In a three-axis camera mount this arm joins the roll motor, behind the camera, to the tilt motor on its left. 200 a year. Datum: camera centre; x right, y back, z up, in mm. Left and right are as seen from in front of the lens. Both motors are 24 in diameter and 15 long, with three M2 screws at radius 7 on each end.

- The roll motor turns about y. Its turning face is at y = 51, and the arm is fixed to it.
- The tilt motor turns about x. Its fixed back is at x = -50, and it points toward the camera.
- The camera sweeps a radius of 35.
- Everything, including a 1.5 thick cap behind the tilt motor, stays within 63 of the roll axis.
- Fine leads run from the roll motor's hollow shaft to the tilt motor and camera, out of the weather.
- Roll must stop at ±85° and tilt at ±90°. The fixed barrel round the roll motor is bored 26 and has a groove for a lug, from the bore out to radius 14, 200° long, centred on +z and 2.3 deep from its rim at y = 51.6.
- Light and stiff; torque up to 0.045 N m.

The leads must run inside a curved arm, which can't be bored or easily moulded. At 200 a year I sinter it in PA12, lying flat, with the cable channel open at both ends so that the powder comes out. It is then painted.

The arm is 18 mm deep and 8 mm thick, swept round one 35.5 mm bend that keeps it clear of the camera. A 4.5 mm channel leaves 1.75 mm of wall along the arm, and 1.6 mm beside two of the hub's counterbores.

Behind the camera a 30 mm hub screws to the roll motor, with its screw heads sunk in counterbores. On the left a 30 mm barrel surrounds the tilt motor. A 2 mm bulkhead carries the motor, and the chamber behind it gives room to turn the leads.

A lug spanning 30° runs in the roll barrel's groove and ends the roll. The tilt barrel has a groove of its own for a lug on the camera. It spans 210°, which gives a 30° lug ±90°, and leaves a 1 mm outer skin.

The part in CadQuery (millimetres):

```python
"""Roll arm."""

import math
import cadquery as cq

CLEAR = {2: 2.4, 2.5: 2.9, 3: 3.4, 4: 4.5}  # clearance holes
KEYHOLE_D = 6
SMALL_MOTOR = (24, 15, 7)  # diameter, length, radius of the screws
BULKHEAD = 2
JOINT_GAP = 0.6
CHANNEL_D = 4.5
BARREL_D, BARREL_ROOM = 30, 26
TILT_SWING = 90
STOP_ARC, STOP_H, STOP_SKIN, STOP_PLAY = 30, 2, 1, 0.3  # a lug in an arc groove ends each swing
ROLL_FACE = 66
ROLL_HUB = 42
ROLL_Y, ROLL_X, ROLL_BEND, ROLL_SECTION = 46.5, -54.5, 35.5, (18, 8)
TILT_FACE, TILT_BACK = -50, -59


def polar(r, angle):
    return r * math.cos(math.radians(angle)), r * math.sin(math.radians(angle))


def sector(plane, inner, outer, start, end, arc):
    """A piece of a ring about the plane's z, between two radii and two heights, centred on its +x."""
    return (
        cq.Workplane(plane)
        .workplane(offset=start)
        .moveTo(*polar(inner, -arc / 2))
        .lineTo(*polar(outer, -arc / 2))
        .threePointArc((outer, 0), polar(outer, arc / 2))
        .lineTo(*polar(inner, arc / 2))
        .threePointArc((inner, 0), polar(inner, -arc / 2))
        .close()
        .extrude(end - start)
    )


# each gimbal motor's lead lies toward its +x
ROLL = cq.Plane(origin=(0, ROLL_FACE, 0), xDir=(0, 0, 1), normal=(0, -1, 0))
TILT = cq.Plane(origin=(TILT_FACE, 0, 0), xDir=(0, 1, 0), normal=(1, 0, 0))
BACK_ANGLES, FRONT_ANGLES = (60, 180, 300), (30, 150, 270)  # screws of a gimbal motor's stator and rotor

motor_d, motor_length, screw_r = SMALL_MOTOR
rim = motor_length - JOINT_GAP
head_room = ROLL_FACE - motor_length - ROLL_HUB

# An arm swept round one bend, and the cable channel inside it.
path = (
    cq.Workplane("XY")
    .moveTo(0, ROLL_Y)
    .lineTo(ROLL_X + ROLL_BEND, ROLL_Y)
    .tangentArcPoint((ROLL_X, ROLL_Y - ROLL_BEND), relative=False)
    .lineTo(ROLL_X, 5)
    .wire()
)
section = cq.Sketch().rect(*ROLL_SECTION).vertices().fillet(3).reset()
arm = cq.Workplane("ZY", origin=(0, ROLL_Y, 0)).placeSketch(section).sweep(path)
channel = cq.Workplane("ZY", origin=(0, ROLL_Y, 0)).circle(CHANNEL_D / 2).sweep(path)

rotor = cq.Workplane(ROLL).workplane(offset=motor_length)
hub = rotor.circle(BARREL_D / 2).extrude(head_room).faces("<Y").edges().chamfer(1)
barrel = (
    cq.Workplane(TILT)
    .workplane(offset=TILT_BACK - TILT_FACE)
    .circle(BARREL_D / 2)
    .extrude(TILT_FACE - TILT_BACK + rim)
)
motor_room = cq.Workplane(TILT).circle(BARREL_ROOM / 2).extrude(rim)
back_room = (
    cq.Workplane(TILT)
    .workplane(offset=TILT_BACK - TILT_FACE)
    .circle(BARREL_ROOM / 2)
    .extrude(TILT_FACE - BULKHEAD - TILT_BACK)
)
roll = hub.union(barrel).union(arm).cut(motor_room).cut(back_room).cut(channel)

# Through the wall in front of a gimbal motor: counterbored screws and the cable way.
spots = [polar(screw_r, a) for a in FRONT_ANGLES]
heads = (
    cq.Workplane(ROLL)
    .workplane(offset=motor_length + BULKHEAD)
    .pushPoints(spots)
    .circle(4.4 / 2)
    .extrude(head_room - BULKHEAD)
)
roll = (
    roll.cut(rotor.circle(KEYHOLE_D / 2).extrude(6.5))
    .cut(rotor.pushPoints(spots).circle(CLEAR[2] / 2).extrude(BULKHEAD))
    .cut(heads)
)

# Through a bulkhead behind a gimbal motor: screws, and a keyhole for the leads.
stator = cq.Workplane(TILT)
roll = (
    roll.cut(stator.moveTo((screw_r + 3) / 2, 0).rect(screw_r + 3, 4).extrude(-BULKHEAD))
    .cut(stator.circle(KEYHOLE_D / 2).extrude(-BULKHEAD))
    .cut(stator.pushPoints([polar(screw_r, a) for a in BACK_ANGLES]).circle(CLEAR[2] / 2).extrude(-BULKHEAD))
)

# In the rim of the tilt motor's barrel.
stop_groove = sector(
    TILT, motor_d / 2, BARREL_D / 2 - STOP_SKIN, rim - STOP_H - STOP_PLAY, rim, 2 * TILT_SWING + STOP_ARC
)
# On the piece that the roll motor turns; it runs in that motor's groove.
stop_lug = sector(
    ROLL,
    motor_d / 2 + STOP_PLAY,
    BARREL_D / 2 - STOP_SKIN - STOP_PLAY,
    rim - STOP_H,
    motor_length + STOP_H,
    STOP_ARC,
)

result = roll.cut(stop_groove).union(stop_lug)
```
